- Closes the outer side behind a harvester's oil-cooler cover, where valves and hoses sit beside the vines.
- Positions are (ahead of the axle, above ground) in mm.
- The cover's side flange, 90 mm deep, carries the skirt. Its front edge runs from (1,245, 1,865) down to (1,552, 793).
- A stay from the frame offers an M8 thread at (720, 1,000), level with the flange's outside.
- Above, a crop bin's lowest bar rests at 1,277 when empty and sinks about 9 mm when full: some 9.5 kN of the crop's weight then bears on a rubber buffer, 100 mm in diameter and 40 high. The bin's front slopes from (880, 1,310) to (1,040, 2,095).
- Below, the drawbar sweeps up to a height of 766.
- The tyre, radius 534, comes as near as (10, 724) with its centre.
- It comes off with the cover. 150 a year.

Everything around this panel moves, so its outline is drawn from the clearances. The lower edge is at 802 mm, 36 mm above the drawbar. The rear edge stands 640 mm ahead of the axle and stays about 100 mm clear of the tyre, even with the wheel at its highest. Under the bin the panel stops at 1,250 mm, 27 mm below the empty bin's bar. A full bin presses its buffer down by about 9 mm (9,450 N x 40 mm / (7,854 mm² x 5.3 MPa)), so with an edge at 1,270 mm, only 7 mm below, the bar would land on the panel. At 1,250 mm about 18 mm is left, which still has to be checked with a full bin.

In front of the bin it rises to 1,850 mm, along the cover's flange. It is set back 20 mm from the cover's face and welded to the flange.

The sheet is 1.9 mm S235, laser-cut flat, and weighs about 7.7 kg. Far from the flange it would flap, so one 9 mm hole takes the stay's screw. Corners are rounded to 10 mm. The edges are brushed before welding and powder coating, because people handle it.

The model, in CadQuery:

```python
"""Cover skirt. x: rearward from the axle, so that places ahead of it are negative; y: up from the ground; z: outward from the cover's flange."""

import math
import cadquery as cq


def sin(a):
    return math.sin(math.radians(a))


def cos(a):
    return math.cos(math.radians(a))


def toward(start, angle, ahead, aside=0):
    """The point that lies ahead of start at an angle, and aside of that line to the left."""
    return (start[0] + ahead * cos(angle) - aside * sin(angle), start[1] + ahead * sin(angle) + aside * cos(angle))


T2 = 1.9
CLEAR = {4: 4.5, 6: 6.6, 8: 9, 10: 11, 12: 13.5, 16: 17.5, 20: 22}
COVER_TOP = (-1245, 1865)
COVER_LENGTH = 1115
COVER_LEAN = 16
SKIRT_TOP = 1250  # a full bin's lowest bar comes down to about 1268
SKIRT_STAY = (-720, 1000)

top, foot = (toward(COVER_TOP, 90 - COVER_LEAN, -down, -20) for down in (10, COVER_LENGTH - 15))

result = (
    cq.Workplane("XY")
    .polyline([top, foot, (-640, foot[1]), (-640, SKIRT_TOP), (-1010, SKIRT_TOP), (-1125, 1825)])
    .close()
    .extrude(T2)
    .edges("|Z")
    .fillet(10)
    .pushPoints([SKIRT_STAY])
    .circle(CLEAR[8] / 2)
    .cutThruAll()
)
```
